Inside a sequencer, a shaking plate of 98 × 135 × 6 mm (corner radius 4) needs a fixed housing that carries it and keeps a 4 ml spill off the deck around it. Measured from the datum on the plate's top, x = 0 in its middle and y = 0 at 36 mm from its front edge, the plate rests on four rubber mounts, 10 mm across and 15 high with M4 threads, at (±44, −30) and (±44, 93), and a rubber gutter 3 mm wide is bonded between plate and housing. The deck's top lies at z = −6, with an opening of 105 × 150 mm from y = −43.5 and 4.5 mm holes at (±58, 5) and (±58, 70); a 50 × 15 mm fan (holes at 40 mm pitch) must blow forward at a heat sink that ends at y = 88, centred at z = −36, and a shield passes above at z = 15. The mounts carry 0.5 kg and pass on about 6 N, turning at 60 Hz; 200 a year.

Rim, mount shelves and fan seat lie at different heights, and 200 a year don't repay a steel injection mould. I cast them as one piece in polyurethane in a low-pressure mould and paint it black.

The rim lies on the deck and rises 8 mm above the shaking plate, so liquid runs back into the gutter. Its opening of 104 × 141 mm leaves the gutter's 3 mm all round; toward the front it widens by 6 mm a side above the plate. The four deck screws enter from below and their holes end 3.5 mm under the top face, so no hole lets liquid through.

Under the deck, front and rear walls 4 mm thick hold four corner shelves, 16 × 16 × 6 mm, for the mounts. Each takes a quarter of the turning force: 1.5 N × 15 mm / 43 mm³ = 0.5 MPa.

The fan screws to a pad 8 mm thick with a 46 mm bore. The pad's top stays 5 mm below the shaking plate.

The model, in FreeCAD:

```python
"""Surround. Frames the mixer; under the deck it carries the four mounts and the heat sink's fan."""

import FreeCAD as App
import Part
from FreeCAD import Vector

UP = Vector(0, 0, 1)
DOWN = Vector(0, 0, -1)
FRONT = Vector(0, -1, 0)
CLEAR = {2: 2.4, 3: 3.4, 4: 4.5}
PILOT = 2.8


def pair(*points):
    """The points, and their mirror images on the left."""
    return [(side * x, *rest) for side in (1, -1) for x, *rest in points]


def level(points, z):
    return [(x, y, z) for x, y in points]


def grid(xs, ys):
    return [(x, y) for y in ys for x in xs]


def span(size, middle=0):
    return middle - size / 2, middle + size / 2


def square(pitch):
    return grid(span(pitch), span(pitch))


WALL = 4
MOUNT = (10, 15)
BLOCK_H = 8
MIXER_W, MIXER_Y, MIXER_T, MIXER_MOUNTS = 98, (-36, 99), 6, pair((44, -30), (44, 93))
SURROUND, MIXER_GAP, SHELF_T, SURROUND_SCREWS = (128, -47, 112), 3, 6, pair((58, 5), (58, 70))
RELIEF = (6, -19)
SINK_FAN_AT, SINK_FAN, FAN_PAD = (0, MIXER_Y[1] + MIXER_GAP + WALL, -36), (50, 15, 40), 8
SINK_FAN_SCREWS = [(u, SINK_FAN_AT[1], SINK_FAN_AT[2] + v) for u, v in square(SINK_FAN[2])]


def holes(points, way, d, depth):
    return [Part.makeCylinder(d / 2, depth, Vector(*p), way) for p in points]


def upright(shape):
    """The straight edges along Z of a prism."""
    return [e for e in shape.Edges if abs(e.tangentAt(e.FirstParameter).z) > 0.99]


def slab(xs, ys, zs, r=0):
    box = Part.makeBox(xs[1] - xs[0], ys[1] - ys[0], zs[1] - zs[0], Vector(xs[0], ys[0], zs[0]))
    return box.makeFillet(r, upright(box)) if r else box


width, front, rear = SURROUND
xs, ys = span(MIXER_W + 2 * MIXER_GAP), (MIXER_Y[0] - MIXER_GAP, MIXER_Y[1] + MIXER_GAP)
shelf = -MIXER_T - MOUNT[1]

surround = slab(span(width), (front, rear), (-MIXER_T, BLOCK_H), 2)
surround = surround.makeChamfer(0.8, [e for e in surround.Edges if e.CenterOfMass.z > BLOCK_H - 0.01])
surround = surround.fuse(slab(xs, (ys[0] - WALL, ys[1] + WALL), (shelf - SHELF_T, -MIXER_T))).removeSplitter()
surround = surround.cut(slab(xs, ys, (-BLOCK_H, BLOCK_H), 4 + MIXER_GAP))
surround = surround.cut(slab(xs, ys, (shelf, -MIXER_T)))
surround = surround.cut(slab(span(72), ys, (shelf - SHELF_T, shelf)))
surround = surround.cut(slab(xs, (MIXER_MOUNTS[0][1] + 7, MIXER_MOUNTS[1][1] - 7), (shelf - SHELF_T, shelf)))

wider, start = RELIEF
right = [(xs[1] + wider, ys[0]), (xs[1] + wider, start - wider), (xs[1], start)]
outline = [Vector(x, y, 0) for x, y in right + [(-x, y) for x, y in right[::-1]]]
relief = Part.Face(Part.makePolygon(outline + outline[:1])).extrude(UP * BLOCK_H)
relief = relief.makeFillet(5, [e for e in upright(relief) if e.CenterOfMass.y < ys[0] + 0.01])
surround = surround.cut(relief)

fan_pad = slab(span(SINK_FAN[0]), (SINK_FAN_AT[1] - FAN_PAD, SINK_FAN_AT[1]), span(SINK_FAN[0], SINK_FAN_AT[2]))
surround = surround.fuse(fan_pad).removeSplitter()
surround = surround.cut(
    holes([SINK_FAN_AT], FRONT, SINK_FAN[0] - 4, FAN_PAD)
    + holes(SINK_FAN_SCREWS, FRONT, PILOT, FAN_PAD)
    + holes(level(MIXER_MOUNTS, shelf), DOWN, CLEAR[4], SHELF_T)
    + holes(level(SURROUND_SCREWS, -MIXER_T), UP, PILOT, 10.5)
)

result = surround.removeSplitter()
Part.show(result)
```
